Wafers travel in an open carrier that stands in a lidded box. Millimetres above the box's seat (z), from the centre plane (x) and the middle (y, rearward).
- Holds 25 wafers on edge, 300 x 0.775, 128 g, 10 apart along y; centre z 154. Touches at most their outer 10 mm; countable from outside.
- Seat: bearers at x ±89.2; guides at x ±92.4 up to z 11; stops at x ±114, y -152 and 154.5, up to z 65.
- Lid: ribs at z 306.5, y -132 and 118, outside x ±136. Room: x ±187, y -167 to 163, and to -187 within x ±68 below z 200; z 314.
- Lifted from above or by the front end, over a rim at z 127.
- Stands on its rear end on a flat stage, lowest wafer 32.4 up.
- An empty carrier, upside down on a full one, lines up for transfer.
- Water at 60 °C. 10,000 a year.

Counting from outside calls for a clear material, and 60 °C water suits polycarbonate. One injection moulding keeps all 50 slots in register. They run along the pull and are formed by one polished core.

- **Slots:** the bottoms are 303 mm apart at the wafers' centre, so there is 1.5 mm a side. Each has a flat shelf, a 15 degree flank and a shallow V that pushes the wafer to the shelf.
- **Seats:** the walls curve in below, and each wafer rests 35 degrees under its centre, with 1.1 N on each seat.
- **Wall:** grooves behind the 9 mm teeth take out thick plastic.
- **Rear end:** a crossbar level with the wafers' centre lies in one plane with the corner fins, as the stage foot.
- **Grips:** top flanges project about 25 mm. The front handle's grip starts at z = 147, 20 mm above the rim.
- **Transfer:** two 5 mm pins on the left flange match 5.5 mm holes on the right.

The part in CadQuery (millimetres):

```python
"""Cassette, drawn in its place in the box: z counts from the box's underside, and the seat lies at z = BED."""

from math import cos, radians, sin, tan
import cadquery as cq

WALL = 3
DRAFT = 0.6
HALF = 216
BED = 38
WAFER_D = 300
WAFER_T = 0.775
WAFER_Z = 192
SLOTS, PITCH, SLOT_R, SLOT_WIDTH, TOOTH, SEAT_TOOTH, FLANK = 25, 10, 152.5, 4, 9, 6.5, 15
VEE, VEE_LAND, VEE_ANGLE = 1.5, 0.5, 23
SIDE_WALL, CREST, GROOVE_ROOT, GROOVE_FLANKS = 4.5, 3, (2.6, -1.5), (18, 50)
ARC_ANGLE, SEAT_ANGLE, SPREAD = 7, 35, 1  # over the arc the slots widen by SPREAD degrees, which drafts their flanks
ARC_Z = WAFER_Z + (SLOT_R - WAFER_D / 2 - (WAFER_T - VEE_LAND) * tan(radians(VEE_ANGLE))) / sin(radians(SEAT_ANGLE))
SHELF_Y = [(k - (SLOTS - 1) / 2) * PITCH + SLOT_WIDTH / 2 for k in range(SLOTS)]
SLOT_TILT = (0, 0, WAFER_Z), (1, 0, WAFER_Z), -DRAFT  # the shelves lie parallel to the H-bar's drafted face
TOP, END, END_WALL = 344, 156, 4
DECK, DECK_X, DECK_R, DECK_END, POST_X = 3.5, 182, 10, END - 0.5, 143
RAIL_X, RAIL, WINDOW_X, NOTCH = 87, 4.4, 83.5, 6
RECESS, PANEL_Z, WING_Z = 5, (154, 303), 330
BAR_Z, BAR_HALF, BAR_WING_Z = (WAFER_Z - 50, WAFER_Z), 72, 295
FIN_X, FIN_Z, FIN, FIN_R = 166, 193, 4.8, 5
TRANSFER_X, TRANSFER_Y, TRANSFER_D, TRANSFER_HEIGHT = 160, 143, 5, 5.5
GRIP_Z, GRIP_OUT, GRIP_HALF, GRIP_HEIGHT, GRIP_FLARE = 200, 32, (78, 58), 30, (17, 7)


def slope(angle):
    return tan(radians(angle))


def shape(corners):
    """A sketch through corners (u, v), or (u, v, radius) where they are round."""
    sketch = cq.Sketch().polygon([c[:2] for c in [*corners, corners[0]]])
    for u, v, radius in (c for c in corners if len(c) == 3):
        sketch = sketch.reset().vertices(cq.selectors.NearestToPointSelector((u, v, 0))).fillet(radius)
    return sketch.reset()


def both_sides(corners):
    return [*corners, *[(-c[0], *c[1:]) for c in reversed(corners)]]


def prism(corners, plane="YZ", half=300, origin=(0, 0, 0)):
    return cq.Workplane(plane, origin=origin).placeSketch(shape(corners)).extrude(half, both=True)


def tapered(corners, start, end, angle):
    """A solid that has its corners at height start and narrows by angle toward height end."""
    return cq.Workplane("XY", origin=(0, 0, start)).placeSketch(shape(corners)).extrude(end - start, taper=angle)


def lofted(outline, *heights):
    """A solid through the corners that outline(z) gives at each height."""
    sections = [shape(outline(z)).moved(cq.Location((0, 0, z))) for z in heights]
    return cq.Workplane("XY").placeSketch(*sections).loft(ruled=True)


def rail_x(z):
    return RAIL_X + (z - BED) * slope(DRAFT)


def end_y(z):
    return END - (TOP - z) * slope(DRAFT)


UPWARD = cq.Vector(slope(DRAFT), 0, 1)


def side_line(out, seat_out):
    """A line out from the slots' bottoms: it follows the wafer's edge, and ends in the seat that bears the wafer."""
    upper, lower = (
        ((SLOT_R + r) * cos(radians(angle)), ARC_Z - (SLOT_R + r) * sin(radians(angle)))
        for r, angle in ((out, ARC_ANGLE), (seat_out, SEAT_ANGLE))
    )
    return (
        cq.Workplane("XZ")
        .moveTo(*upper)
        .radiusArc(lower, SLOT_R + out)
        .polarLine(70, -90 - SEAT_ANGLE)
        .wire()
        .val()
    )


def trough(side, rail, end):
    """The cassette's body: side mm out from the teeth's tips, rail mm out from the rails' inner faces, end mm in from its ends."""
    def plan(z):
        x, y = rail_x(z), end_y(z) - end
        return both_sides([(x, RECESS - y), (x + POST_X - rail_x(TOP), -y), (HALF, -y), (HALF, y)])

    line = side_line(side - TOOTH, side - SEAT_TOOTH)
    upper, lower = line.startPoint(), line.endPoint()
    top = upper + UPWARD * (TOP - WAFER_Z + 20)
    closing = cq.Wire.makePolygon([lower, cq.Vector(0, 0, lower.z), cq.Vector(0, 0, top.z), top, upper])
    return (
        cq.Workplane("XZ")
        .add(cq.Wire.assembleEdges([*line.Edges(), *closing.Edges()]))
        .toPending()
        .extrude(END + 5, both=True)
        .rotate(*SLOT_TILT)
        .mirror("YZ", union=True)
        .union(prism(both_sides([(rail_x(z) + rail, z) for z in (BED, TOP)]), "XZ"))
        .intersect(lofted(plan, BED, TOP))
    )


def strips(section, places):
    """Strips that follow a slot on both sides. section(spread): corners (toward the H-bar, out) from the foot of a shelf, where the slot is so much wider."""
    line, height = side_line(0, 0), TOP - WAFER_Z + 20
    start = cq.Plane(line.startPoint(), (0, 1, 0), line.tangentAt(0))
    rise = cq.Location(start.toLocalCoords(line.startPoint() + UPWARD * height))
    low, high = shape(section(0)), shape(section(height * slope(SPREAD))).moved(rise)
    pair = (
        cq.Workplane(start)
        .placeSketch(low)
        .sweep(line, transition="transformed")
        .union(cq.Workplane(start).placeSketch(low, high).loft(ruled=True))
        .mirror("YZ", union=True)
    )
    placed = [strip.moved(cq.Location((0, y, 0))) for strip in pair.solids().vals() for y in places]
    return cq.Workplane("XY").newObject(placed).rotate(*SLOT_TILT)


def slot(spread):
    land, width, depth = -VEE_LAND - spread, -SLOT_WIDTH - spread, TOOTH + 1
    return [(0, -depth), (0, 0), (land, 0), (width, -VEE), (width - (depth - VEE) * slope(FLANK), -depth)]


def groove(spread):
    """The groove behind a tooth, which keeps the wall even."""
    back, front = (slope(angle) for angle in GROOVE_FLANKS)
    rise = spread / (back + front)
    y, out = GROOVE_ROOT[0] - rise * back, GROOVE_ROOT[1] + rise
    depth = CREST + 0.5 - out
    return [(y, out), (y - depth * back, out + depth), (y + depth * front, out + depth)]


def panel(spread):
    """The wall behind all the slots, from the last shelf forward."""
    root, front = SIDE_WALL - TOOTH - 0.5, SHELF_Y[0] - SHELF_Y[-1] - SLOT_WIDTH - spread
    return [(WALL, root), (WALL - 1, CREST), (front, CREST), (front - WALL - 1, root)]


def bar_recess(wall, top):
    """Up to height top, the H-bar's web stands back from the end face."""
    def plan(z):
        x, y = BAR_HALF + (BAR_Z[0] - z) * slope(DRAFT), end_y(z) - wall
        return both_sides([(x, y - RECESS), (x + 3 * RECESS, y + RECESS)])

    return lofted(plan, BED - 1, top)


def cassette_room():
    nose = side_line(-TOOTH, -SEAT_TOOTH).startPoint().x + (TOP - WAFER_Z) * slope(DRAFT)
    noses = both_sides([(nose - 2, TOP - 22), (nose + 0.5, TOP - 7, 15), (nose + 7, TOP + 1)])
    return (
        trough(0, 0, END_WALL)
        .cut(bar_recess(END_WALL, BAR_Z[1] + 1))
        .union(prism(noses, "XZ", SHELF_Y[-1] - SLOT_WIDTH / 2))  # the teeth's round noses
        .union(strips(slot, SHELF_Y))
    )


def dips():
    """What is open over the front panel and over the H-bar."""
    return [prism(both_sides([(rail_x(low), low), (POST_X, wing), (POST_X + 0.5, TOP)]), "XZ", 20, (0, -way * END, 0))
            for way, low, wing in ((1, PANEL_Z[1], WING_Z), (-1, BAR_Z[1], BAR_WING_Z))]


def panel_draft():
    """What lies before the front panel over the handle's web: from there the panel thins toward its top."""
    return lofted(lambda z: both_sides([(rail_x(z), -HALF), (rail_x(z), RECESS - end_y(GRIP_Z) + (z - GRIP_Z) * slope(DRAFT))]), GRIP_Z, TOP)


def handle():
    """A frame with a middle rib and a level web."""
    root = RECESS - end_y(GRIP_Z) + 2
    front, top, bottom = root - 2 - GRIP_OUT, GRIP_Z + GRIP_HEIGHT / 2, GRIP_Z - GRIP_HEIGHT / 2
    outline = both_sides([(GRIP_HALF[1], front, 4), (GRIP_HALF[0], root)])
    part = (
        tapered(outline, GRIP_Z, GRIP_Z + 40, DRAFT)
        .union(tapered(outline, GRIP_Z, GRIP_Z - 40, DRAFT))
        .intersect(prism([(front - 1, bottom), (root + 1, bottom - GRIP_FLARE[0]), (root + 1, top + GRIP_FLARE[1]), (front - 1, top)]))
    )
    pocket = [(WALL / 2, root + 1), (WALL / 2, front + WALL), (GRIP_HALF[1] - WALL / 2, front + WALL, 1.5), (GRIP_HALF[0] - WALL, root + 1)]
    for way in (-1, 1):
        half = tapered(pocket, GRIP_Z + way * 40, GRIP_Z + way * WALL / 2, DRAFT)
        part = part.cut(half).cut(half.mirror("YZ"))
    return part


def make_cassette():
    cassette = (
        strips(panel, SHELF_Y[-1:])
        .combine()
        .cut(strips(groove, SHELF_Y[:-1]))
        .union(trough(SIDE_WALL, RAIL, 0))
    )
    # the crossbar over the recess, the wings and the rear fins lie in one plane, on which the cassette stands in a tool
    cassette = cassette.cut(panel_draft()).cut(bar_recess(0, BAR_Z[1] - END_WALL))
    cassette = cassette.union(handle())
    # corner fins and top flanges
    fin = tapered([(POST_X + 1, END - FIN), (FIN_X + 1, END - FIN), (FIN_X + 1, END), (POST_X + 1, END)], TOP, FIN_Z, DRAFT)
    fin = fin.intersect(prism([(POST_X, FIN_Z), (FIN_X - 2, FIN_Z, FIN_R), (FIN_X, TOP), (POST_X, TOP)], "XZ"))
    for piece in (fin, fin.mirror("XZ")):
        cassette = cassette.union(piece).union(piece.mirror("YZ"))
    cassette = cassette.cut(
        cq.Workplane("XY", origin=(0, 0, TOP - DECK)).box(2 * HALF, 2 * HALF, 100, centered=(True, True, False))
    )
    deck = tapered([(POST_X - 1, -DECK_END), (DECK_X, -DECK_END, DECK_R), (DECK_X, DECK_END, DECK_R), (POST_X - 1, DECK_END)], TOP - DECK, TOP, 2)
    cassette = cassette.union(deck).union(deck.mirror("YZ"))
    for opening in (cassette_room(), *dips()):
        cassette = cassette.cut(opening)
    # windows under the panel and under the H-bar, and the rails' positioning notches
    for way, z in ((1, PANEL_Z[0]), (-1, BAR_Z[0])):
        cassette = cassette.cut(prism(both_sides([(WINDOW_X + z * slope(DRAFT), 0), (WINDOW_X, z)]), "XZ", 20, (0, -way * END, 0)))
    cassette = cassette.cut(prism(both_sides([(1, BED + NOTCH), (1 + NOTCH, BED)])))
    # transfer pins on the left, their holes on the right
    pin = (
        cq.Workplane(obj=cq.Solid.makeCone(TRANSFER_D / 2, TRANSFER_D / 2 - 0.5, TRANSFER_HEIGHT))
        .faces(">Z")
        .edges()
        .fillet(1.5)
    )
    for y in (-TRANSFER_Y, TRANSFER_Y):
        cassette = cassette.union(pin.translate((-TRANSFER_X, y, TOP)))
    holes = (
        cq.Workplane("XY", origin=(0, 0, TOP))
        .pushPoints([(TRANSFER_X, y) for y in (-TRANSFER_Y, TRANSFER_Y)])
        .circle(TRANSFER_D / 2 + 0.25)
        .extrude(-DECK)
    )
    return cassette.cut(holes)


result = make_cassette()
```
